High on each side of a server cabinet, a member ties front post to rear post. Datum: mid-length, mid-height, equipment-side face; "out" runs towards the side panel.

1. Posts 916 apart; at each end two M6 screws, 24.5 out, 7.5 above and below.
2. Mounting rails fix to the face with M6 cage nuts (9.5 square), 336 to 436 either side, in steps of 30 at most. Shelf uprights fix at 211 and 311, and may be moved.
3. Upright screws pull 600 N, one up, one down.
4. The panel's top edge lies 32.5 out, 17.5 up; back it with 0.5 play.
5. Panel latch bolts, 402 either side, rise to 24 below; catch them at 22.1 out, with 5 bite.
6. The panel lock's cam pivots 51.5 below at mid-length, radius 40, 16.7 to 21.5 out; catch it at 22.1.

Dry; 2,000 a year.

I fold a channel, 40 mm high and 32 deep, from 1.9 mm DC01 steel. Its closed ends take the post screws. The turret punches all the holes before folding, and the piece is painted.

The face has 34 square holes at 25 mm pitch, from 36 to 436 mm either side of the middle, so rails and uprights share one pattern. An upright's couple is 600 N × 0.1 m = 60 N m. The channel has about 2,570 mm³, so this gives 23 MPa.

The lower flange does the latching. Two 50 mm wide catches fold down by 9 mm, which gives the bolts their 5 mm of bite. A 55 x 10 mm slot lets the lock's cam swing up behind its outer edge; at flange height the cam sweeps 24.7 mm to one side.

From the upper flange a lip, 700 mm long and 9.5 high, folds down at 32 mm out and backs the panel's top edge.

CAD program (FreeCAD, mm):

```python
"""Upper member: a channel with closed ends, two catches for the latches, a slot for the lock's cam, and a lip that backs the side panel's top edge.

The origin is the brief's datum; x runs along the member, y up and -z out."""

import FreeCAD as App
import Part
from FreeCAD import Vector

THICK = 1.9
RELIEF = 2
CLEARANCE = {4: 4.5, 5: 5.5, 6: 6.6, 8: 9, 12: 13.5}
WIDTH = 600
DEPTH = 1000
POST, POST_INSET = 40, 2
FACE_X, FACE_Y = WIDTH / 2 - POST_INSET, DEPTH / 2 - POST_INSET
ROOM_X = 507 / 2
STOP_DEPTH = 20.5
BAR_LIP = 9.5
MEMBER_H, MEMBER_W = 40, 32
MEMBER_L = 2 * (FACE_Y - POST)
MEMBER_SCREW_X = 278
MEMBER_SCREW_PITCH = 15
STEP, STEPS, FIRST_STEP = 25, 17, 36
STEP_YS = [FIRST_STEP + STEP * i for i in range(STEPS)]
SQUARE = 9.5
GAP = 2
CATCH_DEPTH = STOP_DEPTH + THICK
CATCH_W, CATCH_DROP = 50, 9
CAM_SLOT = (55, 10)
LATCH_INSET = 54
SIDE_PANEL_W = MEMBER_L - 2 * GAP
MEMBER_LIP_L = 700
BOTH = (-1, 1)


def block(dx, dy, dz, x=0, y=0, z=0):
    """A box that stands on z, centred on x and y."""
    return Part.makeBox(dx, dy, dz, Vector(x - dx / 2, y - dy / 2, z))


def round_edges(solid, radius, points):
    """Fillet the edges whose middles are nearest to the points."""
    edges = [min(solid.Edges, key=lambda e: e.CenterOfMass.distanceToPoint(p)) for p in points]
    return solid.makeFillet(radius, edges)


def fold(length, inside, outside):
    """A strip along x, folded once; inside and outside: the three points (y, z) of its section on each side of the bend."""
    points = [Vector(-length / 2, y, z) for y, z in [*inside, *outside[::-1], inside[0]]]
    strip = Part.Face(Part.makePolygon(points)).extrude(Vector(length, 0, 0))
    strip = round_edges(strip, THICK, [Vector(0, *inside[1])])
    return round_edges(strip, 2 * THICK, [Vector(0, *outside[1])])


def channel(span, length, depth, t):
    """A sheet with its face on z = 0 and two flanges folded down, at the ends of its span in x."""
    outer = block(span, length - 4 * t, depth, z=-depth)
    outer = round_edges(outer, 2 * t, [Vector(s * span / 2, 0, 0) for s in BOTH])
    inner = block(span - 2 * t, length - 4 * t, depth - t, z=-depth)
    inner = round_edges(inner, t, [Vector(s * (span / 2 - t), 0, -t) for s in BOTH])
    flanges = [
        block(t, length - 2 * (t + 0.2), depth - 2 * t, x=s * (span - t) / 2, z=-depth) for s in BOTH
    ]
    return outer.cut(inner).multiFuse(flanges)


def tray(w, h, depth, t):
    """A sheet with its face on z = 0 and four flanges folded down, which close at the corners."""
    sides = channel(h, w, depth, t).rotated(Vector(0, 0, 0), Vector(0, 0, 1), 90)
    return channel(w, h, depth, t).fuse(sides).removeSplitter()


def make_lower_member():
    squares = [
        block(SQUARE, SQUARE, THICK, x=s * y, z=-THICK)  # for M6 cage nuts
        for s in BOTH
        for y in STEP_YS
    ]
    screws = [
        Part.makeCylinder(
            CLEARANCE[6] / 2,
            MEMBER_L,
            Vector(-MEMBER_L / 2, s * MEMBER_SCREW_PITCH / 2, ROOM_X - MEMBER_SCREW_X),
            Vector(1, 0, 0),
        )
        for s in BOTH
    ]
    return tray(MEMBER_L, MEMBER_H, MEMBER_W, THICK).cut(squares + screws)


catch, under, top, lip_root = FACE_X - CATCH_DEPTH - ROOM_X, -MEMBER_H / 2, MEMBER_H / 2, MEMBER_W - 3 * THICK
root, xs = catch - 2 * THICK, [s * (SIDE_PANEL_W / 2 - LATCH_INSET) for s in BOTH]

catch_openings = [
    block(CATCH_W + 2 * RELIEF, THICK, MEMBER_W, x, under + THICK / 2, -root - MEMBER_W) for x in xs
]
cam_slot = block(CAM_SLOT[0], THICK, CAM_SLOT[1], 0, under + THICK / 2, -catch)
part = make_lower_member().cut(catch_openings + [cam_slot])

latch_catch = fold(
    CATCH_W,
    [(under, -root), (under, -catch), (under - CATCH_DROP, -catch)],
    [(under + THICK, -root), (under + THICK, -catch - THICK), (under - CATCH_DROP, -catch - THICK)],
)
part = part.multiFuse([latch_catch.translated(Vector(x, 0, 0)) for x in xs])

lip_opening = block(MEMBER_LIP_L + 2 * RELIEF, 4 * THICK, MEMBER_W, 0, top, -lip_root - MEMBER_W)
lip = fold(
    MEMBER_LIP_L,
    [(top - BAR_LIP, THICK - MEMBER_W), (top - THICK, THICK - MEMBER_W), (top - THICK, -lip_root)],
    [(top - BAR_LIP, -MEMBER_W), (top, -MEMBER_W), (top, -lip_root)],
)
part = part.cut(lip_opening).fuse(lip)

result = part.removeSplitter()
Part.show(result)
```
